A rubber safety edge leads the robot's front castors and stops the wheels when it touches a foot or a pallet. It needs a stiff, flat backing.

The edge is self-adhesive, 345 mm long, 25 mm high and 20 mm deep. Its lead leaves the back at mid-height, 30 mm to the robot's right of the middle. Behind the backing stand two brackets with flat faces 10 mm wide, each with an M5 thread at mid-height, 76 mm to either side of the middle. The castors swing to within 4 mm behind the plane of those faces, so nothing may reach back there.

The drive wheels push with 275 N against something in the middle. At either end, where the robot turns away, reckon with 140 N. Indoors, near the floor, 40 a year.

The bar takes the edge's own length and height, 345 × 25, so the adhesive is backed everywhere. That is a stock flat bar in 6061, sawn to length, drilled and anodised.

The thickness follows from the overhang. At an end, 140 N acts 96.5 from the screw, which is 13.5 N m. The section there is weakened by the screw's hole and has about 100 mm³ left at a thickness of 6, so the stress is some 135 N/mm², half of the alloy's yield strength.

The front must be flat for the adhesive, so the two M5 holes are countersunk from that side and the heads vanish under the rubber. A 9 mm hole, 30 to the right, lets the lead out at the back. All of the thickness lies ahead of the brackets' faces, out of the castors' way.

CAD program (build123d, mm):

```python
"""Bumper bar, drawn where it sits on the robot: x runs to the robot's left from the middle, y to the back, z up from the floor. The brackets' faces lie at y = -347."""

import math
from build123d import *

BUMPER_L, BUMPER_Y, BUMPER_Z, EDGE_LEAD_X = 345, (-353, -347), (27, 52), -30
STAY_X = 76
METRIC = {2: (0.4, 2.4, 3.8, 1.5), 3: (0.5, 3.4, 5.5, 2.5), 4: (0.7, 4.5, 7, 3), 5: (0.8, 5.5, 8.5, 4), 6: (1, 6.6, 10, 5), 8: (1.25, 9, 13, 6), 10: (1.5, 11, 16, 8)}
CLEAR = {size: row[1] for size, row in METRIC.items()}
CUT = Mode.SUBTRACT
X, Y, Z = Vector(1, 0, 0), Vector(0, 1, 0), Vector(0, 0, 1)
CENTRE = [(0, 0)]


def across(axis, level):
    return {"X": Plane.YZ.offset(level), "Y": Plane.XZ.offset(-level), "Z": Plane.XY.offset(level)}[axis]


def along(axis):
    return {"X": X, "Y": Y, "Z": Z}[axis]


def pair(u, *levels):
    return [(side * u, v) for v in levels for side in (1, -1)]


def prism(axis, sketch, start, end, mode=Mode.ADD, on=Location()):
    extrude(on * (across(axis, start) * sketch), abs(end - start), dir=(Rot(*on.orientation) * Pos(along(axis) * math.copysign(1, end - start))).position, mode=mode)


def drum(axis, diameter, start, end, at=CENTRE, mode=Mode.ADD, on=Location()):
    with BuildSketch() as sketch:
        with Locations(*at):
            Circle(diameter / 2)
    prism(axis, sketch.sketch, start, end, mode, on)


def bore(axis, diameter, start, end, at=CENTRE, on=Location()):
    drum(axis, diameter, start, end, at, CUT, on)


def block(x0, x1, y0, y1, z0, z1, mode=Mode.ADD):
    with Locations(((x0 + x1) / 2, (y0 + y1) / 2, (z0 + z1) / 2)):
        Box(abs(x1 - x0), abs(y1 - y0), abs(z1 - z0), mode=mode)


def turned(*points, mode=Mode.ADD, on=Location()):
    """Revolves a section of (diameter, z) about Z; a third number chamfers that corner."""
    with BuildSketch(Plane.XZ) as sketch:
        Polygon(*[(p[0] / 2, p[1]) for p in points], align=None)
        for diameter, z, size in (p for p in points if len(p) == 3):
            chamfer(sketch.vertices().sort_by_distance((diameter / 2, z, 0))[0], size)
    revolve(on * sketch.sketch, Axis.Z.located(on), mode=mode)


def seats(axis, level, sense, at):
    """Planes on a face, each looking out of it."""
    return [Plane(across(axis, level).from_local_coords(p), z_dir=along(axis) * sense) for p in at]


def countersink(size, depth, planes):
    """Holes for ISO 10642 screws."""
    head = 2.24 * size
    for plane in planes:
        turned((0, 0), (0, -depth), (CLEAR[size], -depth), (CLEAR[size], (CLEAR[size] - head) / 2), (head, 0), mode=CUT, on=plane.location)


BUMPER_BOLTS = pair(STAY_X, sum(BUMPER_Z) / 2)

front, back = BUMPER_Y
with BuildPart() as part:
    block(-BUMPER_L / 2, BUMPER_L / 2, front, back, *BUMPER_Z)
    countersink(5, back - front, seats("Y", front, -1, BUMPER_BOLTS))
    bore("Y", 9, front, back, [(EDGE_LEAD_X, sum(BUMPER_Z) / 2)])

result = part.part
```
